- Earthed electrode of a small air-cleaning discharge unit, and the bracket that holds the unit in front of a coil.
- Datum: the plate's face toward the fins, where it meets the coil's steel end plate.
- Two rivets of 3.2 mm join it to the end plate, 16 mm apart and 8 mm upstream of the datum. They also carry the earth current.
- Two wires at 5 kV, each 14 mm long, need a flat earthed face opposite them. They lie 27 to 61 mm from the end plate, 6.2 mm to one side of the middle, and clear the plate's upstream face by 6.1 mm.
- An insulating cover stands on the upstream face. Two 2.9 mm screws enter it from the fin side, 14.8 and 72.8 mm from the end plate.
- The fins are 2.7 mm behind the datum.
- Moist air with some ozone. 300,000 a year.

Ozone and moisture would eat zinc, so this is stainless steel 304, stamped from 0.76 mm sheet. One bend makes it both electrode and bracket.

The flat part is 78 x 34 mm. It reaches 10 mm or more past the wires on every side, so the shortest way from wire to earth is always square to the flat face and never to an edge. It covers only 1.6 % of a coil face of 0.165 m², so it hardly disturbs the air.

A flange 30 mm wide folds upstream, away from the fins, and lies flat on the end plate. Its two 3.3 mm holes are 8 mm up, which leaves room for the rivets beside the bend. Two 3.2 mm holes take the cover's screws. Their heads, 2.3 mm high, fit in the 2.7 mm before the fins and prop the free end there if it is pushed.

The model, in OpenSCAD:

```openscad
// Counter plate.
//
// z = 0 is the face toward the fins, and z points upstream. The bend begins
// at x = 0; the coil's end plate is at x = 1.76, and the flat part runs to -x.

$fn = 96;

BEND_R = 1;
COUNTER_T = 0.76;
DISCHARGE_X = -42;
DISCHARGE_EARS = 58;
CLEAR = 3.2;
RIVET_HOLE = 3.3;

t = COUNTER_T;
width = 30;
leg = 13;
hub = t + BEND_R;
eps = 0.01;

web_length = 2 * -DISCHARGE_X - 6;

module web() {
    linear_extrude(t)
        difference() {
            translate([-web_length / 2, 0])
                offset(r = 1) offset(delta = -1)
                    square([web_length, 34], center = true);
            ears();
        }
}

module ears() {
    for (s = [-1, 1])
        translate([DISCHARGE_X + s * DISCHARGE_EARS / 2, 0])
            circle(d = CLEAR);
}

// bend and upright leg, drawn from the side
module flange_side() {
    steps = $fn / 4;
    polygon(concat(
        [[-eps, 0]],
        [for (i = [0 : steps]) let (a = -90 + 90 * i / steps)
            [hub * cos(a), hub + hub * sin(a)]],
        [[hub, hub + leg], [BEND_R, hub + leg]],
        [for (i = [0 : steps]) let (a = -90 * i / steps)
            [BEND_R * cos(a), hub + BEND_R * sin(a)]],
        [[-eps, t]]
    ));
}

// upright leg from the front, with its top corners rounded
module flange_front() {
    hull() {
        translate([-width / 2, -eps])
            square([width, hub]);
        for (s = [-1, 1])
            translate([s * (width / 2 - 1), hub + leg - 1])
                circle(r = 1);
    }
}

module rivets() {
    for (s = [-8, 8])
        translate([s, 8])
            circle(d = RIVET_HOLE);
}

module flange() {
    intersection() {
        rotate([90, 0, 0])
            linear_extrude(width + 2, center = true)
                flange_side();
        translate([-1, 0, 0])
            rotate([90, 0, 90])
                linear_extrude(hub + 2)
                    difference() {
                        flange_front();
                        rivets();
                    }
    }
}

union() {
    web();
    flange();
}
```
